Under a bracket on the side of a weight rack, belts and chains need somewhere to hang: up to 15 kg on one hook. The bracket is a level steel plate, 8 mm thick, with two 10.4 mm holes 50 mm apart. One hook is welded into each.

Take the hole's axis and the plate's top face as datum. The bracket reaches 87 mm from the hole both towards the frame and away from it, and the hook should stay under it so that nobody walks into it. A spare barbell hangs upright midway between the two hooks. Its shaft is 29 mm thick, with its axis 31 mm or more further out than the holes, and the hung gear should keep off it.

Indoors, 2,000 a year.

A 10 mm round bar fits the 10.4 mm hole and can be bent cold in one piece. The worst place for the load is against the upturned end, about 70 mm from the stem: 150 N × 70 mm on a modulus of 98 mm³ is 107 MPa. The bar is S355.

The stem drops 90 mm from the plate's top face. The run then goes back towards the frame, away from the spare bar, so hung gear stays off its shaft. The end turns up at 70° and rises 29 mm, so a strap can't slide off. The whole hook reaches about 85 mm from the hole, just inside the bracket.

Both bends have a centre-line radius of 15 mm, an inner radius of one bar diameter. The last leg is long enough for the bender to grip. Ends are chamfered 1 mm.

The part in CadQuery (millimetres):

```python
"""Hook."""

from math import cos, radians, sin, tan
import cadquery as cq

HOOK_D = 10
HOOK_CHAMFER = 1
HOOK_DROP, HOOK_RUN, HOOK_ANGLE = 90, 70, 70
HOOK_BEND, HOOK_TIP = 15, 31            # centre-line radius, and a tip that the bender can grip

tip = (-HOOK_RUN - HOOK_TIP * cos(radians(HOOK_ANGLE)), -HOOK_DROP + HOOK_TIP * sin(radians(HOOK_ANGLE)))
setback = HOOK_BEND * tan(radians(HOOK_ANGLE / 2))    # from the tip's corner to the ends of its bend
bend_end = (-HOOK_RUN - setback * cos(radians(HOOK_ANGLE)), -HOOK_DROP + setback * sin(radians(HOOK_ANGLE)))

path = (
    cq.Workplane("YZ")
    .moveTo(0, 0)
    .lineTo(0, -HOOK_DROP + HOOK_BEND)
    .tangentArcPoint((-HOOK_BEND, -HOOK_DROP), relative=False)
    .lineTo(-HOOK_RUN + setback, -HOOK_DROP)
    .tangentArcPoint(bend_end, relative=False)
    .lineTo(*tip)
    .wire()
)

hook = (
    cq.Workplane("XY")
    .circle(HOOK_D / 2)
    .sweep(path)
    .faces("%PLANE")
    .edges()
    .chamfer(HOOK_CHAMFER)
)

result = hook
```
